Design a lining for the recess through which a computer's sockets are reached. The opening is 170 x 35 mm with 2 mm corner radii, in a 2 mm steel side panel. The computer's face is parallel to the panel, 12 mm behind its inner face, and larger than the opening all round. The lining closes the space between them, so that plugs and fingers don't stray into the electrics. It becomes a permanent part of the steel panel before coating. The computer is fitted afterwards and must not be touched by it. Only plugs bear on it, with a few newtons. Each of the 300 machines a year has one recess.

Two equal halves are easier to make than a closed frame: a four-sided band 35 mm high would have to be folded back round the brake's tool. Each half is therefore an angle of 2 mm DC01 with a single bend, and the second is the first turned by 180 degrees.

The inner faces lie on the edges of the opening, 170 x 35 mm, and the 2 mm inside radius follows its corners. Each leg stops 1 mm short of the far corner. That leaves a small gap where the halves meet, which a weld can fill.

The strip is 11.5 mm deep. Against the panel it ends 0.5 mm before the computer's face, close enough to stop a stray plug but clear of the case. The steel matches the panel, to which it is welded before both are powder coated.

The part in FreeCAD (millimetres):

```python
"""Port frame. Two of these angles line the computer's recess."""

import math
import FreeCAD as App
import Part
from FreeCAD import Vector

WALL = 2
PORT = (170, 35)
PORT_DEPTH = 12


def bent_angle(x, y, t, r, z):
    """The section of a bent sheet: its inner faces meet at (x, y), the metal lies outside; r is the inside radius."""
    cx, cy = x - r, y - r
    d = math.sqrt(0.5)
    inner = [Vector(cx, y, z), Vector(cx + r * d, cy + r * d, z), Vector(x, cy, z)]
    outer = [Vector(x + t, cy, z), Vector(cx + (r + t) * d, cy + (r + t) * d, z), Vector(cx, y + t, z)]
    left = [Vector(-x + 1, y + t, z), Vector(-x + 1, y, z)]
    low = [Vector(x, -y + 1, z), Vector(x + t, -y + 1, z)]
    return Part.Face(Part.Wire([
        Part.LineSegment(left[1], inner[0]).toShape(),
        Part.Arc(*inner).toShape(),
        Part.LineSegment(inner[2], low[0]).toShape(),
        Part.LineSegment(low[0], low[1]).toShape(),
        Part.LineSegment(low[1], outer[0]).toShape(),
        Part.Arc(*outer).toShape(),
        Part.LineSegment(outer[2], left[0]).toShape(),
        Part.LineSegment(left[0], left[1]).toShape(),
    ]))


x, y = PORT[0] / 2, PORT[1] / 2
depth = PORT_DEPTH - 0.5
result = bent_angle(x, y, WALL, WALL, -depth).extrude(Vector(0, 0, depth))
Part.show(result)
```
